At the rear top corners of a hanging steel cage, a short arm reaches inward from each 70 mm square upright and carries one foot of a flat steel hoop. From the upright's inner face, the hoop's two M8 bolts sit at 60 and 210 mm, on the arm's rear face at mid-height. Cable clips with M6 screws sit at 150 mm, above or below the arm. A drive unit swings past in curves, so nothing may reach beyond 280 mm. Allow a 1 kN push on the hoop, shared by two arms. The free end gets a welded cap, so screws can be reached only from outside. Yearly need: 80.

A full beam between the uprights would block the drive, so this is a cantilever. I use 70 × 70 × 3 mm S235 tube, which meets the upright flush for welding. Half the push, at about 135 mm, makes 68 N m and only 4 MPa.

The length is 260 mm. That puts the inner hoop bolt 50 mm from the free end and leaves room for the cap inside the limit. Since nobody can hold a nut inside, the holes take countersunk blind rivet nuts: two M8 at the rear, and one M6 each in the top and bottom walls. With both M6 holes, the same piece turned over serves the other side. It is sawn and drilled in a jig.

The model, in OpenSCAD:

```openscad
// Hoop stub.
//
// x = 0 is the middle of its length: the upright's inner face lies at x = 130, the free end at x = -130, and y points to the rear.
// POST_X, INNER_X, HOOP_BOLT_X and CABLE_CLIP_X are measured from the middle of the cage.

$fn = 96;
eps = 0.01;

// for flush blind rivet nuts in tube: hole, countersink
RIVET_HOLE_M6 = [9, 11.3];
RIVET_HOLE_M8 = [11, 13.3];

POST = 70;
POST_X = 615;
INNER_X = POST_X - POST / 2;
BEAM_WALL = 3;
STUB_L = 260;
HOOP_BOLT_X = [370, 520];
CABLE_CLIP_X = 430;

// Countersunk hole from z = 0 up through a wall.
module riveted(size, wall) {
    d = size[0];
    sink = size[1];
    rotate_extrude()
        polygon([
            [0, -eps], [sink / 2, -eps], [sink / 2, 0],
            [d / 2, (sink - d) / 2], [d / 2, wall + eps], [0, wall + eps]
        ]);
}

module rectangle_rounded(w, h, r) {
    offset(r = r)
        square([w - 2 * r, h - 2 * r], center = true);
}

// Hollow section to EN 10219, along x.
module box_tube(w, h, wall, length) {
    rotate([90, 0, 90])
        linear_extrude(height = length, center = true)
            difference() {
                rectangle_rounded(w, h, 2 * wall);
                rectangle_rounded(w - 2 * wall, h - 2 * wall, wall);
            }
}

// The rear beam is two stubs, since the drive swings between them in a curve
module hoop_stub() {
    difference() {
        box_tube(POST, POST, BEAM_WALL, STUB_L);

        for (x = HOOP_BOLT_X)
            translate([x - INNER_X + STUB_L / 2, POST / 2, 0])
                rotate([90, 0, 0])
                    riveted(RIVET_HOLE_M8, BEAM_WALL);

        for (a = [0, 180])
            rotate([a, 0, 0])
                translate([CABLE_CLIP_X - INNER_X + STUB_L / 2, 0, -POST / 2])
                    riveted(RIVET_HOLE_M6, BEAM_WALL);
    }
}

hoop_stub();
```
